A welding torch bolts to this rotating end piece of a robot. The torch has a 50 mm spigot, with six M5 screws and one 5 mm pin on a 62 mm circle, and its 45 mm hose passes through. The torch face lies 200 mm from the wrist centre.

Behind it, a crossed roller bearing of 70 mm bore fills 178 to 186 mm; its inner ring must be clamped against a solid ring at 178. A hollow gear further back offers six M4 threads, also on 62 mm, and a 54 mm pilot that reaches 180. The gear is split, to take up its tooth play: a 3 mm pin has to tie this piece to the solid ring and the gear's front half, while the threaded half behind is turned against them before the M4 screws clamp it. A shaft seal of 75 mm bore runs on it at 191 to 196. The torch weighs 8 kg, centred up to 120 mm ahead and 100 mm aside, and the drive peaks at 18 N m. Spatter and dust reach the front. 400 a year.

Three sets of holes share one 62 mm circle, so their angles decide the layout. The torch's M5 threads start at 0° and the M4 screws at 20°, each at 60° steps, and the 5 mm pin hole lies at 100°. That leaves over 4 mm of metal between neighbouring holes in the face. The 3 mm pin hole comes from behind at 50° and ends before it reaches the M5 thread near it.

The piece is turned from tempered 42CrMo4 hollow bar, strong enough for short M5 threads that are used at every torch change. A 70 mm spigot centres the bearing, and the 75 mm shoulder at 186 clamps its inner ring. The spigot starts at 178.3, so 0.3 mm stays open and the screws press on the ring alone.

The 50 mm bore is both pilot and hose passage. The seal's land is ground, with a 20° nose in front to open the lip. The M4 heads lie sunk, and blackening limits rust.

The model, in build123d:

```python
"""Tool flange."""

import math
from collections import namedtuple
from build123d import *

HEAD_LENGTH = 200
LEAD_IN = 0.5
SEAL_LEAD = 20  # degrees, on the nose that opens a shaft seal's lip
BEARING_PROUD = 2  # a crossed roller bearing stands out of its seat and centres its cap
NIP = 0.3  # left open under a cap or flange, so that its screws clamp the bearing's ring, also one at the low end of its width
PITCH = {3: 0.5, 4: 0.7, 5: 0.8, 6: 1, 8: 1.25, 10: 1.5, 12: 1.75, 16: 2}  # ISO 261
CLEARANCE = {3: 3.4, 4: 4.5, 5: 5.5, 6: 6.6, 8: 9, 10: 11, 12: 13.5, 20: 22}  # ISO 273
COUNTERBORE = {3: 6, 4: 8, 5: 10, 6: 11, 10: 17}
Ring = namedtuple("Ring", "bore outside width")
Gear = namedtuple("Gear", "module teeth start end")
HOSE_BORE = 50
HEAD_RING = (128, 184)
A6_GEAR = Gear(1, 72, 154, 164)
SPLIT_DOWEL = 3
SPLIT_DOWEL_ANGLE = 50
FLANGE_NOSE = 3
A6_BEARING = Ring(70, 86, 8)
A6_FRONT_SEAL = Ring(75, 85, 5)
TOOL_CIRCLE, TOOL_COUNT, FLANGE_SCREW_ANGLE, TOOL_DOWEL_ANGLE = 62, 6, 20, 100


def polar(radius, angle):
    return radius * math.cos(math.radians(angle)), radius * math.sin(math.radians(angle))


def circle_of(diameter, count, first=0):
    return [polar(diameter / 2, first + 360 * k / count) for k in range(count)]


def facing(origin, normal, x_dir=None):
    """A plane on a face, with its normal out of the material."""
    return Plane(origin, x_dir or ((0, 1, 0) if abs(normal[0]) == 1 else (1, 0, 0)), normal)


def outline(points):
    """A polygon through (x, y) or (x, y, corner radius)."""
    anticlockwise = sum(a[0] * b[1] - a[1] * b[0] for a, b in zip(points, [*points[1:], points[0]])) > 0
    with BuildSketch(mode=Mode.PRIVATE) as sketch:
        Polygon(*[p[:2] for p in points[::1 if anticlockwise else -1]], align=None)
        for x, y, *radius in points:
            if radius:
                fillet(sketch.vertices().sort_by_distance((x, y, 0))[0], radius[0])
    return sketch.sketch


def turned(profile, plane=Plane.XY, mode=Mode.ADD):
    """Revolves a profile of (radius, height) about a plane's normal."""
    revolve(plane.location * Plane.XZ.location * outline(profile), Axis(plane.origin, plane.z_dir), mode=mode)


def stepped(start, steps, inside=False, lead=LEAD_IN):
    """The profile of a shaft or bore from its steps (diameter, end), with a lead-in on every edge that stands out."""
    way, points = -1 if inside else 1, []
    for k, (diameter, end) in enumerate(steps):
        r = diameter / 2
        proud = [not 0 <= j < len(steps) or way * (diameter - steps[j][0]) > 3 * lead for j in (k - 1, k + 1)]
        points += [(r - way * lead, start), (r, start + lead)] if proud[0] else [(r, start)]
        points += [(r, end - lead), (r - way * lead, end)] if proud[1] else [(r, end)]
        start = end
    return points


Round = namedtuple("Round", "outside inside")


def round_piece(start, outside, inside=(), lead=LEAD_IN):
    return Round(stepped(start, outside, lead=lead), stepped(start, inside, True, lead))


def nosed(piece, diameter, at, less):
    """A cone for a seal in place of the lead-in where a diameter ends; it starts so much less across, or more in a bore."""
    r, side = diameter / 2, "outside" if less > 0 else "inside"
    points = getattr(piece, side)
    edge = [k for k, (x, z) in enumerate(points) if max(abs(x - r), abs(z - at)) < LEAD_IN + 0.01]
    way = 1 if sum(points[k][1] - at for k in edge) > 0 else -1
    cone = [(r - less / 2, at), (r, at + way * round(abs(less) / 2 / math.tan(math.radians(SEAL_LEAD)), 1))][::way]
    return piece._replace(**{side: list(dict.fromkeys([*points[:edge[0]], *cone, *points[edge[-1] + 1:]]))})


def lathed(piece, plane=Plane.XY):
    inside = piece.inside or [(0, piece.outside[0][1]), (0, piece.outside[-1][1])]
    turned(piece.outside + inside[::-1], plane)


Holes = namedtuple("Holes", "kind plane points d depth through pitch counterbore", defaults=(False, 0, None))


def tapped(plane, points, d, depth, through=False, pitch=0):
    return Holes("tap", plane, points, d, depth, through, pitch or PITCH[d])


def passing(plane, points, screw, depth, sunk=0):
    return Holes("drill", plane, points, CLEARANCE[screw], depth, True, 0, (COUNTERBORE[screw], sunk) if sunk else None)


def drill(*patterns):
    """Cuts patterns of holes; under a blind thread the core hole goes three pitches further."""
    for holes in patterns:
        r = holes.d / 2
        profile = [(0, 0), (r, 0), (r, -holes.depth)]
        if holes.counterbore:
            wide, deep = holes.counterbore
            profile[1:2] = [(wide / 2, 0), (wide / 2, -deep), (r, -deep)]
        if holes.kind == "tap" and not holes.through:
            core = round(holes.d - holes.pitch + 0.01, 1) / 2
            profile += [(core, -holes.depth), (core, -holes.depth - 3 * holes.pitch)]
        with BuildPart(mode=Mode.PRIVATE) as cutter:
            turned([*profile, (0, profile[-1][1])])
        with Locations(*mouths(holes)):
            add(cutter.part, mode=Mode.SUBTRACT)


def mouths(holes, lift=0):
    return [holes.plane.location * Pos(x, y, lift) for x, y in holes.points]


def lathe_piece(profile, *holes):
    with BuildPart() as piece:
        lathed(profile)
        drill(*holes)
    return piece.part


A6_PILOT = HOSE_BORE + 4
A6_BEARING_END = HEAD_RING[1] + BEARING_PROUD
A6_BEARING_X = A6_BEARING_END - A6_BEARING.width
A6_GEAR_HOLES = tapped(Plane.XY.offset(A6_GEAR.end), circle_of(TOOL_CIRCLE, TOOL_COUNT, FLANGE_SCREW_ANGLE), 4, A6_GEAR.end - A6_GEAR.start, True)
SPLIT_DOWEL_AT = [polar(TOOL_CIRCLE / 2, SPLIT_DOWEL_ANGLE)]
TOOL_FLANGE = nosed(round_piece(A6_BEARING_X + NIP, [(A6_BEARING.bore, A6_BEARING_END), (A6_FRONT_SEAL.bore, HEAD_LENGTH)],
                                [(A6_PILOT, A6_BEARING_X + 2.5), (HOSE_BORE, HEAD_LENGTH)]), A6_FRONT_SEAL.bore, HEAD_LENGTH, FLANGE_NOSE)
TOOL_FACE = Plane.XY.offset(HEAD_LENGTH)
FLANGE_FIXING = passing(TOOL_FACE, A6_GEAR_HOLES.points, 4, HEAD_LENGTH - A6_BEARING_X, 5)
FLANGE_DOWEL_HOLE = Holes("ream", facing((*SPLIT_DOWEL_AT[0], A6_BEARING_X + NIP), (0, 0, -1)), [(0, 0)], SPLIT_DOWEL, 8)
TOOL_HOLES = tapped(TOOL_FACE, circle_of(TOOL_CIRCLE, TOOL_COUNT), 5, 8)
TOOL_DOWEL_HOLE = Holes("ream", TOOL_FACE, [polar(TOOL_CIRCLE / 2, TOOL_DOWEL_ANGLE)], 5, 6)

result = lathe_piece(TOOL_FLANGE, FLANGE_FIXING, TOOL_HOLES, TOOL_DOWEL_HOLE, FLANGE_DOWEL_HOLE)
```
